The hand of a display figure turns on this part and is locked by a set screw.

Datum: the top face of the hand's cuff, on the turning axis. Above it, a steel socket starts at 2 mm. It is bored 12 mm, 50 mm deep, and has an M5 set screw from the side at 18 mm. The screw must hold the setting and also keep the hand from dropping out.

Below the datum are the cuff and palm, two nylon prints. They mustn't turn on the part or slip off it. The palm tips back, so a straight hole keeps 3 mm of nylon round it only down to 39 mm.

Loads: 1 Nm of twist, and 8 Nm of bending at the socket's mouth when somebody pulls the fingers. Four a year.

Two diameters, a collar and a groove make this a lathe job, in mild steel.

The upper end is 11.96 mm across and fills the socket's 50 mm, so the hand doesn't wobble. A collar, 18 mm across and 2 mm thick, spaces the cuff from the socket. The set screw runs in a groove 5.4 mm wide and 9 mm across. Slack, it lets the hand turn but not fall. At 3 Nm it presses with 3 kN, and with a friction of 0.15 that holds 4.7 Nm.

The groove is the weakest section. It begins 13 mm inside the socket, where about 5.9 Nm of the bending is left: 82 MPa on 72 mm³.

Below the collar, 38 mm of 12 mm shank reach through the cuff into the palm. Glued into both, they tie the two prints together. A flat, milled 4.5 mm from the axis, keys them against turning, so the glue needn't do it alone.

CAD program (FreeCAD, mm):

```python
"""Wrist pin."""

import FreeCAD as App
import Part
from FreeCAD import Vector

PIN_D, PIN_PLAY, PIN_L, PIN_COLLAR, PIN_SHANK, PIN_ROUND, PIN_FLAT = 12, 0.04, 50, (18, 2), 38, 6, 4.5
GROOVE_Z, GROOVE_W, GROOVE_D = 18, 5.4, 9
LEAD = 0.5  # lead-in chamfer
PIN_TOP, PIN_FIT_R = PIN_COLLAR[1] + PIN_L, (PIN_D - PIN_PLAY) / 2
WRIST_PIN_PROFILE = (
    (0, -PIN_SHANK), (PIN_D / 2 - LEAD, -PIN_SHANK), (PIN_D / 2, LEAD - PIN_SHANK), (PIN_D / 2, 0), (PIN_COLLAR[0] / 2, 0), (PIN_COLLAR[0] / 2, PIN_COLLAR[1]),
    (PIN_FIT_R, PIN_COLLAR[1]), (PIN_FIT_R, PIN_TOP - 1), (PIN_FIT_R - 1, PIN_TOP), (0, PIN_TOP),
)


def turned(*profile):
    """The half section of a turned piece from (radius, z) corners."""
    points = [Vector(r, 0, z) for r, z in profile]
    return Part.Face(Part.makePolygon(points + points[:1]))


def keeper_groove(z, diameter, width):
    """For the tip of the M5 set screw."""
    low, high = z - width / 2, z + width / 2
    return turned((diameter / 2, low), (diameter, low), (diameter, high), (diameter / 2, high))


pin = turned(*WRIST_PIN_PROFILE).revolve(Vector(0, 0, 0), Vector(0, 0, 1), 360)
groove = keeper_groove(GROOVE_Z, GROOVE_D, GROOVE_W).revolve(Vector(0, 0, 0), Vector(0, 0, 1), 360)
pin = pin.cut(groove)
flat = Part.makeBox(PIN_D, PIN_D, PIN_SHANK, Vector(-PIN_FLAT - PIN_D, -PIN_D / 2, -PIN_ROUND - PIN_SHANK))
pin = pin.cut(flat)

result = pin
Part.show(result)
```
